A spring balancer pulls on a robot's lower arm through a rod. This part joins the rod's end to a pin in the arm. The datum is the pin's axis, at the middle of the part's width.

- Pin Ø40, carrying a sealed roller bearing 40 x 68 x 38 mm that has to be regreased.
- Rod Ø40 with its shoulder 91.2 mm from the datum. Beyond the shoulder it has an M30 x 2 thread that ends 36 mm further on.
- The part works in a slot 56 mm wide. On the side away from the rod there is 60 mm of room round the pin's axis.
- Pull 25 to 51 kN, always in the same direction, while the part swings through about 160° on the pin.
- The threaded joint must never open under load.
- Dusty plant air.
- Make 400 a year.

The pull never reverses, but it rises and falls with every move, so the thread must stay clamped. I tighten the rod to 400 N m, about 83 kN, against a flat face 91.2 mm from the pin. That is well above 51 kN.

The shape is a Ø96 eye on a 48 mm square shank, blended by 20 mm radii. It is milled from a block of 42CrMo4 and blackened. The 48 mm width leaves 4 mm each side in the slot.

The bearing sits in a Ø68 seat against a 5 mm lip with a Ø58 opening. Beside the seat 14 mm of steel remain on each side. The two sides give about 1,390 mm², or 37 MPa on average at 51 kN, before the grease hole.

The thread is 39 mm deep, so the rod meets its shoulder before it bottoms. The M10 x 1 grease hole enters on the rod's side of the eye, away from the loaded half of the bearing.

CAD program (CadQuery, mm):

```python
"""Rod eye."""

import math
import cadquery as cq

J2_X, J2_Z = 370, 820
TRUNNION_X = -460
TRUNNION_Z = 655
CRANK = 180  # from J2, the joint on which the lower arm swings, to the pin in this part
LEAD = 0.8  # lead-in chamfer of seats and shaft ends
PLUG_D = 10
PLUG_PITCH = 1


def polar(radius, angle):
    return radius * math.cos(math.radians(angle)), radius * math.sin(math.radians(angle))


ROD_REACH = math.hypot(J2_X - TRUNNION_X, J2_Z - TRUNNION_Z) - CRANK
PIVOT_BEARING = (40, 68, 38)

PIVOT_D, PIVOT_SEAT_D, PIVOT_WIDTH = PIVOT_BEARING
ROD_END = 575
EYE_HALF = 24
EYE_D = 96
BORE_D = 58
ROD_THREAD = 30
ROD_PITCH = 2
ROD_THREAD_LENGTH = 36
GREASE_WAY = cq.Plane(origin=(*polar(EYE_D / 2, 250), 0), xDir=(0, 0, 1), normal=(*polar(1, 250), 0))  # into the unloaded side of the eye

# eye and shank, with the corners between them rounded
end = ROD_END - ROD_REACH
shank = cq.Workplane("XY", origin=(end, 0, 0)).box(-end, 2 * EYE_HALF, 2 * EYE_HALF, centered=(False, True, True))
eye = (
    cq.Workplane("XY")
    .cylinder(2 * EYE_HALF, EYE_D / 2)
    .union(shank)
    .edges("|Z")
    .edges(cq.selectors.BoxSelector((-EYE_D / 2, -EYE_D / 2, -EYE_HALF), (0, EYE_D / 2, EYE_HALF)))
    .fillet(20)
)

# bore and bearing seat
eye = (
    eye.faces(">Z")
    .workplane(origin=(0, 0, 0))
    .cboreHole(BORE_D, PIVOT_SEAT_D, EYE_HALF + PIVOT_WIDTH / 2)
    .faces(">Z")
    .edges(cq.selectors.RadiusNthSelector(1))
    .chamfer(LEAD)
)

# rod hole
thread = ROD_THREAD_LENGTH + 3
depth = thread + 2.5 * ROD_PITCH
core = (ROD_THREAD - ROD_PITCH) / 2
rod_hole = (
    cq.Workplane("XY", origin=(end, 0, 0))
    .polyline([(0, 0), (0, ROD_THREAD / 2), (thread, ROD_THREAD / 2), (thread, core), (depth, core), (depth + 0.6 * core, 0)])
    .close()
    .revolve(360, (0, 0, 0), (1, 0, 0))
)

# grease hole, tapped for a plug or a nipple
grease_hole = (
    cq.Workplane(GREASE_WAY)
    .circle((PLUG_D - PLUG_PITCH) / 2)
    .extrude(-16)
    .union(cq.Workplane(GREASE_WAY).circle(PLUG_D / 2).extrude(-12))
)

result = eye.cut(rod_hole).cut(grease_hole)
```
